Design the removable arm that turns a table-edge grain mill, 20,000 a year.

Measure outward along the crank axis from the mouth of the drive socket. The socket is 7.15 mm square, 14 mm deep, countersunk to 9.3 mm. The cover around it reaches 1.8 mm out and has a 13 mm hole. The table's edge is 7.6 mm out and 92 mm below the axis; a clamp frame stands 20 mm beyond it and reaches up to 58 mm below the axis.

A spinning grip, 55 mm long, goes on the arm's end. Its bore is 7.2 mm wide and 44 mm long, followed by a 12 mm recess. An M4 x 6 screw with a 0.8 mm washer keeps it on; a 2 x 10 mm spring pin keeps it off the bend.

Steady work takes 4 N m, and the hand should feel clearly less than 40 N. In a jam, 100 N may act anywhere on the grip. The arm must be bright and come off by hand.

A radius of 100 mm would need the full 40 N, so I take 127 mm, which needs 31 N.

A straight-out arm close to the cover would hit the clamp. This one leaves the axis 21.6 mm out and leans to 54.6 mm at the grip, and so passes the frame by about 5 mm. Both bends have a radius of 10.5 mm, 1.5 times the 7 mm rod.

The worst jam load acts at the grip's far end, about 120 mm out. At the socket it gives 355 MPa of bending and 189 MPa of torsion, together 482 MPa. That needs a hardened steel: 23MnB4 heading wire, treated like a bolt, then chromed.

A square cut from the 7 mm rod would be under 5 mm wide and too weak in torsion. The end is therefore upset first and milled to 7 mm, with an 0.8 mm lead-in. The other end has an M4 thread 9 mm deep and a cross hole for the pin. The rod ends 0.2 mm beyond the grip's bore, so the screw can't clamp the grip.

The model, in CadQuery:

```python
"""Crank arm. Z is the crank axis and outward is -Z; the socket's mouth lies at z = -57.4 (SHAFT_END), not at the origin."""

import cadquery as cq

M4 = 4
M4_PITCH = 0.7
SHAFT_END = 57.4
SOCKET_L = 14
CRANK_D = 7
CRANK_R = 127
CRANK_BEND = 10.5
CRANK_ELBOW, CRANK_WRIST = 79, 112
SQUARE, SQUARE_CORNERS, SQUARE_LEAD = 7, 9.5, 0.8  # on the rod's upset end
GRIP_X = 122
GRIP_BORE_L = 44
GRIP_TAP = 9
EAR_D, EAR_L = 2, 10


def tapped_hole(at, depth):
    """The room of a blind M4 thread, drilled three pitches deeper."""
    thread = cq.Workplane("XY", origin=at).circle(M4 / 2).extrude(depth)
    drill = (
        cq.Workplane("XY", origin=at)
        .circle((M4 - M4_PITCH) / 2)
        .extrude(depth + 3 * M4_PITCH)
    )
    return thread.union(drill)


CRANK_END = GRIP_X + GRIP_BORE_L + 0.2
EAR_X = GRIP_X - EAR_D / 2 - 0.2

socket_end = (
    cq.Workplane("XY", origin=(0, 0, -SHAFT_END))
    .rect(SQUARE, SQUARE)
    .extrude(SOCKET_L)
    .faces(">Z")
    .edges()
    .chamfer(SQUARE_LEAD)
    .intersect(
        cq.Workplane("XY", origin=(0, 0, -SHAFT_END))
        .circle(SQUARE_CORNERS / 2)
        .extrude(SHAFT_END)
    )
)

path = cq.Wire.makePolygon(
    [
        cq.Vector(0, 0, -SHAFT_END),
        cq.Vector(0, 0, -CRANK_ELBOW),
        cq.Vector(CRANK_R, 0, -CRANK_WRIST),
        cq.Vector(CRANK_R, 0, -CRANK_END),
    ]
).fillet(CRANK_BEND)

rod = (
    cq.Workplane("XY", origin=(0, 0, -SHAFT_END))
    .circle(CRANK_D / 2)
    .sweep(path)
    .union(socket_end)
    .cut(tapped_hole((CRANK_R, 0, -CRANK_END), GRIP_TAP))
    .cut(
        cq.Workplane("XZ", origin=(CRANK_R, 0, -EAR_X))
        .circle(EAR_D / 2)
        .extrude(EAR_L / 2, both=True)
    )
)

result = rod
```
